- Holds the two magnets that keep a chiller's lift-off front grille shut, and closes the space above the air inlet.
- Measure across from the cabinet's middle, back from its front face, up from the bench.
- Front wall: rear face 1.21 mm back, flat for 101.5 mm either side. The grille opening ends 401.5 mm up; a controller cut-out starts at 439.5 mm.
- Magnets: 5 mm across, 15 mm long, axes front to back, 65 mm either side, 392 mm up. Their front ends must lie 1.21 mm back, where they meet the grille.
- Grille: its upper edge is 400.5 mm up and its upper flange reaches 8 mm back.
- Baffle: a shelf behind, front edge 20 mm back, 403 mm up. No finger may pass between.
- Each magnet is pulled forward with 9 N whenever the grille comes off.
- Dry room air. Make 1,500 a year.

The magnets must stand behind the grille, but the nearest wall to fix to is above the opening. A Z-section bridges the two: a 16 mm flange on the wall, a web above the grille, and a rear flange that hangs down to the magnets.

The rear flange's back face is 1.21 + 15 = 16.2 mm from the front, so a magnet flush with it has its front end in the right plane. It also leaves 20 - 16.2 = 3.8 mm to the baffle's shelf, too little for a finger. The rail is 203 mm long, the flat width of the wall, to close the space from side to side.

It is DC01 steel, laser cut, bent, welded to the cabinet and powder coated. Both magnet holes must be plugged during coating: 0.1 mm of powder on their walls would take up all of the 5.2 - 5 = 0.2 mm that lets the magnets and their glue in. At 1.9 mm thick, each 5.2 mm hole gives the glue π × 5 × 1.9 = 30 mm², so 9 N shears it with 0.3 MPa. If only 20 mm of flange carried a magnet, bending would give 9 × 15 / (20 × 1.9² / 6) = 11 MPa.

The part in FreeCAD (millimetres):

```python
"""Magnet rail.

x = 0 is the cabinet's right side, so its middle is at x = -107.5; y = 0 is its front face, z = 0 the bench.
"""

import FreeCAD as App
import Part
from FreeCAD import Vector

BACK = Vector(0, 1, 0)
SHEET, PLATE = 1.21, 1.9
WIDTH = 215
CORNER = 6
MIDDLE = -WIDTH / 2
SHELF_Z = 406
MAGNET_D, MAGNET_L, MAGNET_X, MAGNET_Z = 5, 15, 65, 392  # 9 N each
MAGNETS = [Vector(MIDDLE + x, SHEET, MAGNET_Z) for x in (-MAGNET_X, MAGNET_X)]


def round_bends(shape, corners, radius):
    """Fillet the edges that run along X through the given (y, z) corners."""
    middles = [Vector(MIDDLE, y, z) for y, z in corners]
    edges = [e for e in shape.Edges if any(e.CenterOfMass.distanceToPoint(m) < 1e-4 for m in middles)]
    return shape.makeFillet(radius, edges)


span, back, top = (CORNER - WIDTH, -CORNER), SHEET + MAGNET_L, SHELF_Z + PLATE
outline = [
    (SHEET, SHELF_Z + 16),
    (SHEET, SHELF_Z),
    (back - PLATE, SHELF_Z),
    (back - PLATE, MAGNET_Z - 6),
    (back, MAGNET_Z - 6),
    (back, top),
    (SHEET + PLATE, top),
    (SHEET + PLATE, SHELF_Z + 16),
]
points = [Vector(span[0], y, z) for y, z in outline]
section = Part.Face(Part.makePolygon(points + points[:1]))
part = section.extrude(Vector(span[1] - span[0], 0, 0))

# Outer and inner sides of the two bends
part = round_bends(part, [(SHEET, SHELF_Z), (back, top)], 2 * PLATE)
part = round_bends(part, [(SHEET + PLATE, top), (back - PLATE, SHELF_Z)], PLATE)

for point in MAGNETS:
    part = part.cut(Part.makeCylinder((MAGNET_D + 0.2) / 2, MAGNET_L, point, BACK))

result = part
Part.show(result)
```
